- Links a shaking tray's frame to the end of one flat spring, which lies 15 mm below the frame.
- Datum: centre of the post's upper face; x along the spring's end, y across it.
- Frame above: 5 mm floor, two M3 countersunk screws 12 mm long, at x ±5 mm.
- Spring below: 0.8 mm strip, 12 mm wide, held by a clamp 20 x 12 x 2 mm with two M3 screws 10 mm long, also at x ±5 mm.
- Neighbours: a fixed coil case 30 mm across stands with its centre 14 mm along x and 22 mm across y. A wall stands 9 mm away on the other side. The post moves up and down only a few millimetres, and rocks slightly.
- Load: up to 21 N up or down, at 30 to 70 Hz.
- 480 a year.

The spring bends cleanly only if it is gripped over the clamp's whole face, so the post has the same outline, 20 x 12 mm. That leaves 1.7 mm to the coil case and 3 mm to the wall.

The height of 15 mm sets the tray's rest position, so both ends are milled, from 6061 flat bar in two set-ups. Aluminium keeps the shaken mass low: about 9 g each.

Two M3 threads run right through, and each serves a screw from either end. The upper screw enters 12 − 5 = 7 mm, the lower one 10 − 2.8 = 7.2 mm, so 0.8 mm stays free between their tips. The corners are rounded 1 mm.

CAD program (OpenSCAD, mm):

```openscad
// Spring post. Origin in the centre of the lower face, on the spring, with z up; the brief's datum is at z = 15.

$fn = 96;

SIDES = [-1, 1];
TRAY_SPRING_W = 12;
SPRING_CLAMP_L = 20;
SPRING_CLAMP_PITCH = 10;
SPRING_POST_H = 15;
SPRING_CLAMP_HOLES = [for (s = SIDES) [s * SPRING_CLAMP_PITCH / 2, 0]];
eps = 0.01;

module holes(points, d, depth) {
    for (p = points)
        translate([p[0], p[1], -eps])
            cylinder(d = d, h = depth + 2 * eps);
}

module rounded_rectangle(w, h, r) {
    offset(r = r)
        square([w - 2 * r, h - 2 * r], center = true);
}

difference() {
    linear_extrude(height = SPRING_POST_H)
        rounded_rectangle(SPRING_CLAMP_L, TRAY_SPRING_W, 1);
    holes(SPRING_CLAMP_HOLES, 3, SPRING_POST_H);
}
```
